- Job: one of two side members of a wheeled site machine's chassis. It joins the castors to the cross bars that carry the mast.
- Datum: the front edge of the front castor's top plate, and the leg's own centre line.
- Castors underneath are centred at 46 and 422 mm. Two M8 bolts of each fall within the leg: at 10 and 82 mm, 8 mm inward of the centre line; at 386 and 458 mm, 2 mm outward.
- Cross bars meet its inner side at 244, 334 and 422 mm; the first carries the mast.
- A 25 mm square post stands at 422 mm, centred 16.5 mm inward, so that it rests partly on the last cross bar. A 16 mm wheel axle lies across its underside at 489 mm; its 250 mm wheel stands on the ground, as the castors do.
- Load: half of 77 kg, about 380 N, taken at the mast's bar; allow three times that for kerbs.
- Wet, gritty sites.
- 600 a year, for left and right.

The leg is a beam on two castors and the wheel behind them. It bends most when the rear castor hangs over a dip, and front castor and wheel, 443 mm apart, carry it. With 380 N at the mast's bar that makes 380 × 198 × 245 / 443 = 42 N m.

Flat S235 tube of 40 × 20 × 1.2 mm, laid on its wide side, has a section modulus of 931 mm³ with its 2 mm corners, so the stress is 45 MPa, or 134 MPa at three times the load. The wide side also gives the castor bolts room and the post 16 mm to stand on.

It is sawn to 506 mm, which starts flush with the castor's plate and ends 9 mm behind the axle. An M8 bolt would crush the thin walls, so the four holes go right through at 12.2 mm, for 12 mm sleeves welded in. They are drilled in a jig. The holes look the same from above and below, so the tube turned over serves the other side. It is painted with the chassis.

Through open ends slurry would get in where the paint doesn't reach, and rust the 1.2 mm walls from within. So each end has a 1.5 mm steel cap of 40 × 20 mm, welded on all round and dressed flush, and the sleeves are welded all round too. The caps make the leg 509 mm long; the front one stands 1.5 mm ahead of the castor's plate, where nothing is in its way. A 3 mm hole in the inner side at 130 mm, halfway up, vents the tube for welding. There it suits left and right alike; sealant closes it after painting. A push-in plug won't do in front, where a sleeve stands 4 mm from the end.

The model, in CadQuery:

```python
"""Leg. Along z from the tube's front end, +x outward, +y up or down alike."""

import cadquery as cq

TUBE_W, TUBE_H = 40, 20  # flat tube of base, inner mast and guide frame
WALL = 1.2
TUBE_R = 2  # corner radius of all square tubes
CRUSH_HOLE = 12.2
CAP_T = 1.5  # welded on at both ends
VENT_D, VENT_Z = 3, 130
CASTOR_HOLES = (46, 72)
FRONT_CASTOR, REAR_CASTOR = (240, -198), (204, 178)
LEG_X, LEG_FRONT, LEG_REAR = 225, -244, 262


def bar(w, h, length, r):
    """Bar with rounded corners along z from 0."""
    return cq.Workplane("XY").box(w, h, length, centered=(True, True, False)).edges("|Z").fillet(r)


length = LEG_REAR - LEG_FRONT
bore = bar(TUBE_W - 2 * WALL, TUBE_H - 2 * WALL, length, TUBE_R - WALL)
leg = bar(TUBE_W, TUBE_H, length + 2 * CAP_T, TUBE_R).translate((0, 0, -CAP_T)).cut(bore)

# vent for welding, in the inner side; sealed after painting
leg = leg.cut(cq.Workplane("YZ").center(0, VENT_Z).circle(VENT_D / 2).extrude(-TUBE_W))

castor_points = [
    (x + side * CASTOR_HOLES[0] / 2 - LEG_X, y + k * CASTOR_HOLES[1] / 2 - LEG_FRONT)
    for (x, y), side in ((FRONT_CASTOR, -1), (REAR_CASTOR, 1))
    for k in (-1, 1)
]
leg = leg.cut(cq.Workplane("XZ").pushPoints(castor_points).circle(CRUSH_HOLE / 2).extrude(TUBE_H, both=True))

result = leg
```
